A sweeping roller needs its two ends closed: 600,000 pieces a year if one design serves both, which I would like.

Measure along the axis from the end of the roller's ABS core, outward positive. The core has a hexagonal bore 13 mm across flats and six open slots that reach its outside at 11 mm radius; the strips in them must not slide out. At the driven end a hexagonal dog, 6.8 mm across flats, reaches from +1.8 to -5.3 mm and turns the roller with up to 0.22 N m. The roller is slipped off it for cleaning. At the idle end a steel pin, 3 mm in diameter and 20 long, must be held firmly with its tip at +7. It runs in a bush whose face is at +1.9. Expect hair and dust.

One piece can serve both ends if the drive socket and the pin hole lie one behind the other. The socket is 7.05 mm across flats, so it slips over the dog with 0.25 to spare, and it ends at -6, 0.7 beyond the dog's tip. Behind it a 2.96 mm hole runs to -13 and grips the pin over 7 mm. The pin passes through the empty socket at the idle end.

Outside, a hexagon 12.95 mm across flats and 8 long fills the core's bore and passes on the torque. A round nose, 7 mm in diameter, carries the pin hole further in with 2 mm of wall. The flange is 24 mm across and covers the slots; at 1.5 mm thick it stays 0.4 clear of the bush.

It is injection moulded in ABS, like the core, so the two can be glued well.

The model, in CadQuery:

```python
"""Roller end. Plugs the core: a hexagon socket for the drive, and behind it a hole for the idle end's pin."""

import math
import cadquery as cq

DRAFT = 0.6
CORE_D = 22
CORE_BORE = 13
DOG = 6.8  # hexagon that drives the roller


def hexagon(across_flats, z):
    return cq.Workplane("XY", origin=(0, 0, z)).polygon(6, across_flats / math.cos(math.pi / 6))


end = (
    cq.Workplane("XY")
    .circle((CORE_D + 2) / 2)
    .extrude(1.5)
    .union(hexagon(CORE_BORE - 0.05, 0).extrude(-8, taper=DRAFT))
    .union(cq.Workplane("XY", origin=(0, 0, -8)).circle(7 / 2).extrude(-5, taper=DRAFT))
    .cut(hexagon(DOG + 0.25, 1.5).extrude(-7.5, taper=DRAFT))
    .copyWorkplane(cq.Workplane("XY", origin=(0, 0, -6)))
    .pushPoints([(0, 0)])
    .cskHole(2.96, 2.96 + 2 * 0.3, 90)
)

result = end
```
